The upper half of a slide-in battery case, whose rear end also forms the drone's tail. Datum: the joint with the lower half is z = 0, the case's front end y = 0, its middle x = 0; sizes in mm.
- The lower half is 29 wide and 1.1 thick at the joint. Inside each wall, from y 9 to 71.4, a lip 0.4 wide and 0.4 high stands up. Two pegs on each side, at y 3 and 7, stand 2 high and reach out to 13.25 from the middle; they locate the lid.
- The cell's top is at z 3.1. It needs at least 1 of room to swell.
- The case slides through a tunnel 29.6 wide, whose roof is at z 5.8.
- The body ends at y 82.5. Behind it the tail may rise to z 16.4, is 35.4 wide at the joint and ends at y 95.2.
- A power socket, 12 wide and 5 high, is centred on the joint at the front. A charging socket opens at the left side, y 73.2 to 81.3, up to z 1.7.
- A charging lamp shines up at x −0.4, y 80.6.
- The user must not be able to open the case. 100,000 a year.

A case that must stay shut is best welded, so the lid is moulded in ABS and joined to the lower half by an ultrasonic weld. A flat rim would melt unevenly and hold poorly, so the rim has an energy director all round except at the two notches: a ridge 0.4 mm wide and 0.3 mm high, its middle 0.35 mm in from the outer face, which melts and spreads over the joint. The program draws the lid as it is moulded, with the ridge reaching down to z −0.3.

Height is tight in the tunnel. The lid's top is at z 5.5, 0.3 mm under the roof, and its 1.1 mm wall leaves 1.3 mm over the cell for swelling, though three thin wires near one side take 0.6 mm of it. There a plain roof would leave the cell only 0.7 mm, 0.3 mm less than it needs, and the cell would press on the wires as it swells. So the roof has a channel 0.3 mm deep over them, from x −10.5 to −6.5 and y 13 to 70, which gives the cell its 1 mm and leaves 0.8 mm of wall. The front edge slopes back by 2.5 mm over the top 1 mm, so that the case finds the tunnel.

Behind the body the lid steps up and out into the tail, which rises to z 16.15 and leaves 0.25 mm under the body's edge.

A groove inside both long sides takes the lower half's lip with 0.05 mm of play and keeps the lid in line during welding. Until the ridge melts, the lip enters by only 0.1 mm, and the four pegs at the front guide the lid with 0.1 mm of play. The openings for the two sockets are notches in the rim, which need no slides. A 1.6 mm hole shows the charging lamp.

CAD program (CadQuery, mm):

```python
"""Battery lid, placed as in the drone: the joint is at z = 22, the case's front end at y = -35, and +x is the drone's left."""

import math
import cadquery as cq

DRAFT = 1.0  # degrees, outer walls
RIB_DRAFT = 0.6  # degrees, ribs, bosses and cored holes
HOOD = 38.4
PACK_HALF, PACK_TOP, PACK_FRONT, PACK_SEAM, PACK_WALL = 14.5, 27.5, -35, 22, 1.1
NOSE_LEAD = (2.5, 1)
TAIL_FRONT = 47.7
TAIL = {PACK_SEAM: (17.7, 50.2, 12.2, 60.2), HOOD - 0.25: (17.4, 50, 12, 59.9)}  # z: x, y of the side's end; x, y of the rear corner
PLUG_HALF = 6
PLUG_H = 5
CHARGER_Y = 42.4
CHARGE_LAMP = (-0.4, 3.2)
RIDGE_IN, RIDGE_W, RIDGE_H = 0.35, 0.4, 0.3  # the energy director on the rim, which the weld melts
CHANNEL_X, CHANNEL_Y, CHANNEL_DEEP = (-10.5, -6.5), (PACK_FRONT + 13, PACK_FRONT + 70), 0.3  # in the roof, over the wires on the cell


def tan(degrees):
    return math.tan(math.radians(degrees))


def whole(half):
    """A symmetric outline, anticlockwise, from its left half."""
    return [*half, *[(-x, y) for x, y in reversed(half) if x]]


def shrunk(points, by):
    """An anticlockwise polygon with each side moved inward."""
    corners, out = [cq.Vector(*p) for p in points], []
    for before, p, after in zip(corners[-1:] + corners, corners, corners[1:] + corners[:1]):
        a, b = (cq.Vector(0, 0, 1).cross(v.normalized()) for v in (p - before, after - p))
        q = p + (a + b) * (by / (1 + a.dot(b)))
        out.append((q.x, q.y))
    return out


def outline(points, z, rounds):
    """A closed wire through corners at height z, each blended over its length in rounds."""
    corners = [cq.Vector(x, y, z) for x, y in points]
    blends = []
    for before, p, after, length in zip(corners[-1:] + corners, corners, corners[1:] + corners[:1], rounds):
        start, end = (p + (q - p).normalized() * min(length, 0.45 * (q - p).Length) for q in (before, after))
        blends.append([start, p, end])
    edges = []
    for blend, following in zip(blends, blends[1:] + blends[:1]):
        edges += [cq.Edge.makeBezier(blend), cq.Edge.makeLine(blend[2], following[0])]
    return cq.Wire.assembleEdges(edges)


def skin(wires):
    return cq.Workplane(obj=cq.Solid.makeLoft(wires, True))


def rib(x0, x1, y0, y1, root, tip, draft=RIB_DRAFT):
    """A drafted block that has this outline at its tip and grows toward its root."""
    grow = 2 * (tip - root) * tan(draft)
    return (
        cq.Workplane("XY", origin=((x0 + x1) / 2, (y0 + y1) / 2, root))
        .rect(x1 - x0 + grow, y1 - y0 + grow)
        .workplane(offset=tip - root)
        .rect(x1 - x0, y1 - y0)
        .loft(ruled=True)
    )


def pack_skin(inset=0):
    """Upper half of the battery case with its tail, from the seam up."""
    wires = []
    for z, lean, rounds in ((PACK_SEAM, 0, 1), (HOOD - 0.25, 0.2, 0.6)):
        x, y, rear_x, rear_y = TAIL[z]
        plan = whole([
            (x - inset, TAIL_FRONT + lean + inset),
            (x - inset - 0.05, y - inset * 0.3),
            (rear_x - inset * 0.7, rear_y - inset),
        ])
        wires.append(outline(plan, z - inset, [0.3, rounds, rounds, rounds, rounds, 0.3]))
    tail = skin(wires)

    half, foot = PACK_HALF - inset, PACK_TOP - inset
    nose, (lead, drop) = PACK_FRONT + inset, NOSE_LEAD
    levels = (
        (PACK_SEAM - inset, nose),
        (foot - (drop - 0.3 * inset), nose),
        (foot, nose + lead - 0.7 * inset),
    )
    wires = []
    for z, front in levels:
        plan = whole([(half, front), (half, TAIL_FRONT + 0.6 + 2 * inset)])
        plan = shrunk(plan, max(0, z - PACK_SEAM) * tan(DRAFT))
        wires.append(outline(plan, z, [1.5 - inset, 0.1, 0.1, 1.5 - inset]))
    return tail.union(skin(wires))


def pack_windows():
    """Openings at the seam, for the power socket and the charging socket."""
    root = PACK_SEAM - 1
    power = rib(-PLUG_HALF - 0.1, PLUG_HALF + 0.1, PACK_FRONT - 1, PACK_FRONT + 5, root, PACK_SEAM + PLUG_H / 2 + 0.05, 3)
    charging = rib(PACK_HALF - 1.6, PACK_HALF + 1, CHARGER_Y - 4.2, CHARGER_Y + 3.9, root, PACK_SEAM + 1.7, 3)
    return power, charging


def pack_step(play=0):
    """The lap along both sides of the seam, which locates the lid."""
    face = PACK_HALF - PACK_WALL
    left = rib(face - play, face + 0.4 + play, PACK_FRONT + 9 - play, CHARGER_Y - 6 + play, PACK_SEAM - 0.3, PACK_SEAM + 0.4 + play, 5)
    return left, left.mirror("YZ")


def weld_ridge():
    """The energy director, all round the rim as it is moulded. The notches are cut through it with the rim."""
    x, y, rear_x, rear_y = TAIL[PACK_SEAM]
    rim = whole([(PACK_HALF, PACK_FRONT), (PACK_HALF, TAIL_FRONT), (x, TAIL_FRONT), (x - 0.05, y), (rear_x, rear_y)])
    rounds = [1.2, 0.1, 0.2, 0.8, 0.8]
    outer, inner = (
        skin([
            outline(shrunk(rim, RIDGE_IN + way * half), z, [*rounds, *rounds[::-1]])
            for z, half in ((PACK_SEAM, RIDGE_W / 2), (PACK_SEAM - RIDGE_H, 0.03))
        ])
        for way in (-1, 1)
    )
    return outer.cut(inner)


def make_battery_lid():
    roof = PACK_TOP - PACK_WALL
    lid = pack_skin().union(weld_ridge()).cut(pack_skin(PACK_WALL))
    for opening in (*pack_windows(), *pack_step(0.05)):
        lid = lid.cut(opening)

    lamp = cq.Solid.makeCone(
        0.8 + PACK_WALL * tan(3),
        0.8,
        PACK_WALL,
        cq.Vector(CHARGE_LAMP[0], CHARGER_Y + CHARGE_LAMP[1], roof),
        cq.Vector(0, 0, 1),
    )
    lid = lid.cut(lamp)  # shows the charging lamp
    return lid.cut(rib(*CHANNEL_X, *CHANNEL_Y, roof - 0.5, roof + CHANNEL_DEEP))  # takes the wires as the cell swells


result = make_battery_lid()
```
